Each suspension arm of a four-wheeled robot swings on a 12 mm pin through two pivots. This part is one pivot's housing, at the end of a steel arm tube.

Requirements, measured from the arm's centre line along the pin:

- The pivot is centred at 50 mm; the fork's cheek begins at 66.6 mm.
- A plastic bush goes in from the cheek's side. Its body is 26 mm long and 16.09 mm across before pressing; its flange is 24 mm across and 2 mm thick. About 0.6 mm of play must remain at the cheek.
- The arm tube, 19.05 mm outside with a 1.6 mm wall, meets the pivot at right angles, at 50 mm.
- Worst load: about 0.8 kN across the pin, on a 3 g bump.
- The two pivots of an arm must line up after the arm is joined.
- Wet, salted roads. 800 a year.

Mild steel suits a steel tube that has to be welded on, and a short round piece is quickest to turn from bar.

The eye is 28 mm long, so its outer end lies at 64 mm. The bush's 2 mm flange then leaves 0.6 mm to the cheek, and its 26 mm body fits fully inside. The bore is 16 mm, which grips the 16.09 mm bush. It is reamed in line with the other eye after welding, since the heat pulls both out of true. So the eye is first turned with a 15.5 mm bore; the model shows it as reamed.

Outside it is 28 mm across. A flat-bottomed socket, 19.5 mm wide and 3.8 deep, locates the tube and lets its end be cut square instead of fish-mouthed. Its floor is 10.2 mm from the axis, which leaves 2.2 mm of steel over the bore. Powder coating with the arm keeps off the salt.

The model, in FreeCAD:

```python
"""Wishbone eye. z runs along the pin from the eye's inner end, 36 mm from the arm's centre line; the tube comes in from +x."""

import FreeCAD as App
import Part
from FreeCAD import Vector

EYE_D, EYE_LENGTH, EYE_SOCKET = 28, 28, 10.2
BUSH_D = 16
SOCKET_D = 19.5
CHAMFER = 0.5

# The eye, with the rims of its outside and its bore chamfered
outside = Part.makeCylinder(EYE_D / 2, EYE_LENGTH)
inside = Part.makeCylinder(BUSH_D / 2, EYE_LENGTH)
eye = outside.cut(inside)
rims = [e for e in eye.Edges if isinstance(e.Curve, Part.Circle)]
eye = eye.makeChamfer(CHAMFER, rims)

# The flat-bottomed socket for the tube
socket = Part.makeCylinder(
    SOCKET_D / 2,
    EYE_D / 2 - EYE_SOCKET + 0.5,
    Vector(EYE_SOCKET, 0, EYE_LENGTH / 2),
    Vector(1, 0, 0),
)

result = eye.cut(socket).removeSplitter()
Part.show(result)
```
